Where the cord enters an IP67 connector, a seal must close on jackets of 30 to 36.8 mm, preferably also on thinner ones down to 25, and the electrician suits it to the cord on site with a knife. It sits in the housing's tail, in a bore 20 mm deep that widens from 55 mm to 55.4 at the tail's end, with a floor that slopes 1 mm forward to a 41 mm hole. From behind, a steel washer, 54.7 mm outside and 39 inside, starts 2 mm within the tail's end and can be pushed 5 mm further by a nut; the cord's pull is held elsewhere, and 20,000 seals a year go outdoors into rain and puddles.

One seal has to suit a wide range of cords, so part of it is made to be cut away. It is compression-moulded neoprene of 50 Shore A, soft enough to bulge under the nut and fit for outdoor use.

The body fills the 55 mm seat and has a 35 mm bore. Inside, a web only 1 mm thick carries two rings with bores of 25 and 30 mm. A knife follows the thin web, while the rings, 1.4 mm thick and 4 mm long, keep a clean round edge on the cord.

Rubber keeps its volume. To bulge from a 35 mm bore to a 30 mm cord, the section grows from about 1,430 to 1,690 mm², so 18 mm of length shortens by about 3 mm. The nut has 5.

Above 35 mm the cord stretches the bore, by 5% at 36.8. Fitting and seal there are to be tested. The rear edge opens to 39 mm to lead the cord in.

The model, in build123d:

```python
"""Grommet, about Z, which runs back from the connector's mouth; the housing's tail ends at 205."""

from build123d import *

TAIL_END = 205
SEAT_R = 27.5
SEAT_Z = 186
CABLE_WAY_R = 20.5
CABLE_R = 18.5
GROMMET_R = 17.5
WASHER_Z = TAIL_END - 2
PEEL_BORES, PEEL_T, PEEL_Z, PEEL_END = (25, 30), 1.4, 191, 195


def turned(*points, at=(0, 0), start=0, arc=360, mode=Mode.ADD):
    """Revolves an outline of (radius, z) corners; a point in a list is the middle of an arc."""
    with BuildSketch(Pos(at) * Rot(Z=start) * Plane.XZ.location) as outline:
        with BuildLine():
            for a, b, c in zip(points, points[1:] + points[:1], points[2:] + points[:2]):
                if isinstance(b, list):
                    ThreePointArc(a, tuple(b), c)
                elif not isinstance(a, list):
                    Line(a, b)
        make_face()
    return revolve(outline.sketch, Axis((*at, 0), (0, 0, 1)), arc, mode=mode)


def band(r0, r1, z0, z1, **how):
    """A plain ring, or a sector of one."""
    return turned((r0, z0), (r1, z0), (r1, z1), (r0, z1), **how)


with BuildPart() as grommet:
    turned((GROMMET_R, SEAT_Z - 2), (CABLE_WAY_R, SEAT_Z - 2), (SEAT_R, SEAT_Z - 1), (SEAT_R + 0.15, WASHER_Z), (CABLE_R + 1, WASHER_Z), (GROMMET_R, WASHER_Z - 3))
    # Rings on a thin web, which are cut out to suit the cord
    band(PEEL_BORES[0] / 2, GROMMET_R, PEEL_Z, PEEL_Z + 1)
    for bore in PEEL_BORES:
        band(bore / 2, bore / 2 + PEEL_T, PEEL_Z, PEEL_END)

result = grommet.part
```
